Design the threaded seat for a hand clamp that locks a telescopic handle in its upright steel tube.

Datum: the tube's outer face, on the clamp's axis.
- The tube wall is 3 mm thick structural steel S355, with a 9 mm hole on the axis.
- The clamp is a bought lever with an M8 stud, 50 mm long under its shoulder. Its tip presses on the handle, 8 mm behind the datum.
- The lever's shoulder must keep some free distance, so that it can still tighten as the tip wears.
- The clamp is worked many times a day with an estimated 3 kN in the stud, which pushes the seat away from the tube.
- The tube is painted after all steelwork is joined to it. Outdoor use; 120 needed yearly.

A 3 mm wall holds little more than two turns of M8 thread, too few for a clamp used daily. The thread therefore goes into a boss, turned from 18 mm S235 bar and welded on the tube.

With its tip on the handle, the lever's shoulder stands 50 − 8 = 42 mm from the tube. The boss is 34 mm long and leaves 8 mm for tightening and wear. Only the outer 16 mm are threaded, twice the stud's diameter. The 18 mm next to the tube are bored to 9 mm, in line with the hole in the wall; this shortens the tapping and keeps the thread away from the weld. The 18 mm diameter leaves 5 mm of wall round the thread. The thread is masked when the tube is powder-coated.

The part in OpenSCAD (millimetres):

```openscad
// Lever boss.

$fn = 96;

edge = 0.5;

// Steps [diameter, length] along z
outside = [18, 34];
inside = [[9, 18], [8, 16]];

// A turned piece along z, with the edges broken
module lever_boss() {
    r = outside[0] / 2;
    length = outside[1];
    r1 = inside[0][0] / 2;
    r2 = inside[1][0] / 2;
    step = inside[0][1];

    rotate_extrude()
        polygon([
            // outside
            [r - edge, 0],
            [r, edge],
            [r, length - edge],
            [r - edge, length],
            // bore, from the top down
            [r2 + edge, length],
            [r2, length - edge],
            [r2, step],
            [r1, step],
            [r1, edge],
            [r1 + edge, 0]
        ]);
}

lever_boss();
```
